This part carries the pivot of a front leg at the side of a small walking robot. It joins the edge of the robot's body board, which is 2.8 to 3.2 mm thick. The board has a notch there, 21.2 wide and 3 deep, and from the middle of the notch a tab 15 wide comes out flush with the board's edge.

Take the board's top, at the tab's centre line, as datum. The pivot is 7 mm below it. It is an M3 x 16 screw, which this part must hold while the leg swings on it. The leg is 3 mm thick, its inner face runs 0.6 mm outside the tab's end, and the leg reaches 42 mm below the pivot. The floor is 50 mm below the datum.

If a pupil holds the foot, the pivot takes about 37 N, fore and aft. Pupils fit the part by hand, without a clamp, in a classroom. We need 6,000 a year.

A flat plate fills the notch and stands square to the board, so this is 3 mm MDF, laser-cut, and either face can go outward. It is 21 mm wide, 0.2 less than the notch.

A slot 14.95 x 3.2 mm goes over the tab and is fixed with white glue. Nobody will clamp it, so the slot's ends are 0.05 mm tight on the tab, and two small ribs narrow the height to 2.95 mm to grip a normal board while the glue sets.

The pivot hole is 2.4 mm, and the M3 screw cuts its own thread in it. In the plate alone, at 37 N, 3.6 mm from mid-sheet, it tips and can crush the MDF: 37/9 + 6 x 37 x 3.6/27 = 34 MPa, where MDF bears about 20. So a pad, a second piece of 3 mm MDF, 15 x 15 mm, is glued on whichever face goes inward, under the board, with its own 2.4 mm hole 3.5 mm below its top edge. The model below shows plate and pad as glued. The screw, driven through both while they are pressed together, holds them as the glue sets. With 6 mm of thread and a lever of 5.1 mm, the pressure is 37/18 + 6 x 37 x 5.1/108 = 12.5 MPa. Between slot and hole 2.8 mm of wood remains.

The plate rises 3.5 mm over the board, which closes the slot, and reaches 25 mm down. That broad face steadies the leg when it tips sideways. The lower corners are rounded to 5.5 mm.

The part in FreeCAD (millimetres):

```python
"""Bracket. The origin is level with the deck's top. The slot is glued on the deck's tab; its ends and two ribs hold it while the glue sets."""

import FreeCAD as App
import Part
from FreeCAD import Vector

SHEET = 3
PILOT_HOLE = 2.4  # a screw cuts its own thread in it, and is locked by its friction
SLOT_PLAY = 0.2  # a cut slot is so much over what goes into it, and so takes the thickest sheet
SNUG = 0.05  # interference where a cut edge grips
FRONT_PIVOT = (55.5, -7)
BRACKET_W = 21
BRACKET_UP = 3.5  # over the deck's top
BRACKET_DOWN = 25
BRACKET_R = 5.5
TAB_W = 15
RIB_R = 0.8  # in the slot
PAD_W = 15  # square, cut from the same sheet
PAD_UP = 3.5  # from the pivot to the pad's top edge, which clears the deck's underside

bracket = Part.makeBox(BRACKET_W, BRACKET_UP + BRACKET_DOWN, SHEET, Vector(-BRACKET_W / 2, -BRACKET_DOWN, 0))
corners = [
    e for e in bracket.Edges
    if abs(e.CenterOfMass.y + BRACKET_DOWN) < 0.01 and abs(e.CenterOfMass.z - SHEET / 2) < 0.01
]
bracket = bracket.makeFillet(BRACKET_R, corners)

slot_w = TAB_W - SNUG
slot = Part.makeBox(slot_w, SHEET + SLOT_PLAY, SHEET, Vector(-slot_w / 2, -SHEET, 0))
for x in (-TAB_W / 4, TAB_W / 4):
    slot = slot.cut(Part.makeCylinder(RIB_R, SHEET, Vector(x, RIB_R - SNUG, 0)))
bracket = bracket.cut(slot)
bracket = bracket.cut(Part.makeCylinder(PILOT_HOLE / 2, SHEET, Vector(0, FRONT_PIVOT[1], 0)))

# the pad, glued on the inner face, doubles the pivot screw's thread
pad = Part.makeBox(PAD_W, PAD_W, SHEET, Vector(-PAD_W / 2, FRONT_PIVOT[1] + PAD_UP - PAD_W, -SHEET))
pad = pad.cut(Part.makeCylinder(PILOT_HOLE / 2, SHEET, Vector(0, FRONT_PIVOT[1], -SHEET)))

result = bracket.fuse(pad)
Part.show(result)
```
